The white backplate screws a window handle to a plastic sash and carries its turning lever. Heights are from the sash, distances from the pivot. M5 countersunk screws sit 21.5 mm above and below, in sash holes 10 mm across and 3 deep. An 11.9 mm spigot turns through the plate, and a 16.2 mm bearing washer lies on it at height 12. Behind, a turning 14.8 mm washer has its front face at height 2.25. It presses on a wave washer, 0.8 mm thick and bowed 0.25, which must not turn: 14.8 mm round, with ears 2.5 wide and 22 across, in line with the screws.

A 9.5 mm wide latch nose, 21 to 27 mm below the pivot, drops to height 9.8 and must ride in from either side. It brings 670 N sideways. A soft cap, 10.2 x 11.6 mm, hides the upper screw. Room is 20 x 75 mm; 200,000 a year.

Zinc die casting suits this volume and casts countersinks, latch keep and channels in one shot. The die opens along the pivot without slides. The bore is reamed to 12 mm and masked, and the rest is powder coated.

The lower screw's well doubles as the keep. It is 9.6 mm wide at its floor and about 10 mm at the seat, which leaves the nose some play in the painted keep. The seat's long edges fall 2 mm over 3.1 mm as ramps for the nose.

The hollow behind is 3.5 mm deep: 2.25 to the turning washer, 0.8 for the wave washer, 0.25 for its bow and 0.2 for paint. Two channels hold the ears. Deeper pits round them even out the walls.

Bosses of 9.5 mm, 2 mm high, enter the sash holes and share the turning load with the screws. Above the pivot the face slopes away to a round end, with a shield-shaped recess for the cap.

The model, in CadQuery:

```python
"""Backplate."""

from math import radians, tan
import cadquery as cq

DRAFT = 1
CORE_DRAFT = 1.5
EDGE_R = 0.3
PLATE_L, PLATE_W, SEAT = 64, 17, 12
CROWN_Z, CROWN_R, CROWN_EDGE = 10.6, 92, 1.2  # the face above the seat
BOSS_D, BOSS_SLOPE, BOSS_BLEND = 16.3, 16, 1  # round the pivot
RAMP_X, RAMP_DROP = 5.4, 2  # the seat's bevels lift the catch as the lever closes
SCREW_PITCH, SCREW_HOLE, SCREW_HEAD, SCREW_Z = 43, 5.5, 9.5, 3.4  # espagnolette standard, M5 ISO 7046 screws
KEEP_W, KEEP_TOP, KEEP_BOTTOM = 9.6, -16.6, -27.2  # the lower screw's well, at its floor, is also the catch's keep
CAP_Z = 4
LUG_D, LUG_H = 9.5, 2  # for 10 mm holes in the sash
BORE = 12
HOLLOW_D, HOLLOW_Z = 15.4, 3.5  # for the washers
PIT_W, PIT_L, PIT_Y, PIT_Z = 14, 7.2, 11.5, (7.3, 9)  # deeper coring above and below the bore
CAP = (28.1, 22, 16.5, 10.2, 8.2, 0.8)
EAR_W, EAR_SPAN = 2.5, 22  # the wave washer stands on two ears, which keep it from turning


def shield(sizes, z, grow=0):
    """The cap's outline at height z: a round top, bowed sides and a blunt foot."""
    top, waist, bottom, width, foot, corner = sizes
    half, toe = width / 2 + grow, (foot / 2 + 0.7 * grow, bottom - grow + foot / 18)
    side = cq.Edge.makeTangentArc(cq.Vector(half, waist), cq.Vector(0, -1), cq.Vector(*toe))
    blunt = cq.Edge.makeThreePointArc(
        cq.Vector(*toe), cq.Vector(0, bottom - grow), cq.Vector(-toe[0], toe[1])
    )
    arch = cq.Edge.makeSpline(
        [cq.Vector(half, waist), cq.Vector(0, top + grow), cq.Vector(-half, waist)],
        tangents=[cq.Vector(0, 1.3), cq.Vector(0, -1.3)],
        scale=False,
    )
    outline = cq.Wire.assembleEdges([side, blunt, side.mirror("YZ"), arch])
    return (
        cq.Sketch()
        .face(outline)
        .vertices("<Y")
        .fillet(max(corner + grow, 0.4))
        .reset()
        .moved(cq.Location((0, 0, z)))
    )


def eared(d, width, span, z=0):
    """A circle with two ears."""
    return (
        cq.Sketch()
        .circle(d / 2)
        .rect(width, span)
        .clean()
        .vertices()
        .filter(lambda v: abs(v.Y) > 1)
        .fillet(0.8)
        .reset()
        .moved(cq.Location((0, 0, z)))
    )


def pit(side, z):
    """The coring round an ear's channel, at height z."""
    lean = 2 * z * tan(radians(CORE_DRAFT))
    return (
        cq.Sketch()
        .push([(0, side * PIT_Y)])
        .rect(PIT_W - lean, PIT_L - lean)
        .reset()
        .rect(EAR_W + 2.4 + lean, EAR_SPAN + 2.8 + lean, mode="s")
        .vertices()
        .fillet(1.2)
        .reset()
        .moved(cq.Location((0, 0, z)))
    )


blank = cq.Workplane("XY").slot2D(PLATE_L, PLATE_W, 90).extrude(SEAT, taper=DRAFT)

# all that lies under the backplate's crowned face
crown = cq.Workplane("YZ", origin=(0, 0, CROWN_Z - CROWN_R)).sphere(CROWN_R)
upper = (
    blank.intersect(crown)
    .intersect(cq.Workplane("XY").box(2 * PLATE_W, PLATE_L, SEAT, centered=(True, False, False)))
    .faces("%SPHERE")
    .edges("not <Y")
    .fillet(CROWN_EDGE)
)

ramps = (
    cq.Workplane("XZ")
    .polyline(
        [
            (-PLATE_W / 2, 0),
            (PLATE_W / 2, 0),
            (PLATE_W / 2, SEAT - RAMP_DROP),
            (RAMP_X, SEAT),
            (-RAMP_X, SEAT),
            (-PLATE_W / 2, SEAT - RAMP_DROP),
        ]
    )
    .close()
    .extrude(PLATE_L)
)
seat = (
    blank.intersect(ramps)
    .edges()
    .filter(lambda e: e.Center().z > SEAT - RAMP_DROP and e.Center().y < -1)
    .filter(lambda e: e.geomType() != "LINE" or abs(e.Center().x) > RAMP_X + 1)
    .fillet(0.5)
)

boss = cq.Workplane(
    obj=cq.Solid.makeCone(
        BOSS_D / 2 + SEAT / 2 * tan(radians(BOSS_SLOPE)), BOSS_D / 2, SEAT / 2, cq.Vector(0, 0, SEAT / 2)
    )
).rotate((0, 0, 0), (0, 0, 1), -90)
plate = (
    boss.intersect(blank)
    .union(upper)
    .union(seat)
    .faces("%CONE")
    .faces(">Z")
    .edges()
    .filter(lambda e: e.Center().y > 3.5 and e.Center().z < CROWN_Z)
    .fillet(BOSS_BLEND)
)

# locating lugs, the cap's recess and the screw holes
lugs = (
    cq.Workplane("XY")
    .workplane(invert=True)
    .pushPoints([(0, SCREW_PITCH / 2), (0, -SCREW_PITCH / 2)])
    .circle(LUG_D / 2)
    .extrude(LUG_H, taper=2 * DRAFT)
)
plate = (
    plate.union(lugs)
    .edges()
    .filter(lambda e: abs(e.Center().z) < 0.01 and abs(abs(e.Center().y) - SCREW_PITCH / 2) < 0.01)
    .fillet(EDGE_R)
)
recess = cq.Workplane("XY").placeSketch(shield(CAP, CAP_Z), shield(CAP, SEAT, 0.28)).loft()
plate = (
    plate.cut(recess)
    .edges(cq.selectors.BoxSelector((-7, 15, CAP_Z + 1), (7, 29.5, SEAT), boundingbox=True))
    .fillet(EDGE_R)
)
well = (
    cq.Workplane("XY", origin=(0, SCREW_PITCH / 2, SCREW_Z))
    .circle(SCREW_HEAD / 2)
    .extrude(CAP_Z - SCREW_Z, taper=-2 * DRAFT)
)
keep_outline = (
    cq.Sketch()
    .rect(KEEP_W, KEEP_TOP - KEEP_BOTTOM)
    .vertices(">Y")
    .fillet(3)
    .reset()
    .vertices("<Y")
    .fillet(0.4)
    .reset()
)
keep = (
    cq.Workplane("XY", origin=(0, (KEEP_TOP + KEEP_BOTTOM) / 2, SCREW_Z))
    .placeSketch(keep_outline)
    .extrude(SEAT - SCREW_Z, taper=-CORE_DRAFT)
)
plate = plate.cut(well).cut(keep)

sink = (SCREW_HEAD - SCREW_HOLE) / 2
screw = cq.Workplane(
    obj=cq.Solid.makeCone(SCREW_HOLE / 2, SCREW_HEAD / 2, sink, cq.Vector(0, 0, SCREW_Z - sink))
).union(
    cq.Workplane(
        obj=cq.Solid.makeCone(SCREW_HOLE / 2, SCREW_HOLE / 2 + 0.2, SCREW_Z + LUG_H, cq.Vector(0, 0, -LUG_H))
    )
)
for y in (SCREW_PITCH / 2, -SCREW_PITCH / 2):
    plate = plate.cut(screw.translate((0, y, 0)))

# hollow back, with a channel for each ear of the wave washer, and the bore
hollow = (
    cq.Workplane("XY")
    .placeSketch(
        eared(HOLLOW_D, EAR_W + 0.6, EAR_SPAN + 1),
        eared(HOLLOW_D - 0.2, EAR_W + 0.4, EAR_SPAN + 0.8, HOLLOW_Z),
    )
    .loft()
    .faces(">Z")
    .edges()
    .fillet(0.2)
)
plate = plate.cut(hollow)
for side, depth in zip((1, -1), PIT_Z):
    coring = (
        cq.Workplane("XY")
        .placeSketch(pit(side, 0), pit(side, depth))
        .loft()
        .faces(">Z")
        .edges()
        .fillet(0.5)
    )
    plate = plate.cut(coring)
plate = plate.cut(cq.Workplane("XY").circle(BORE / 2).extrude(SEAT, both=True))

result = plate
```
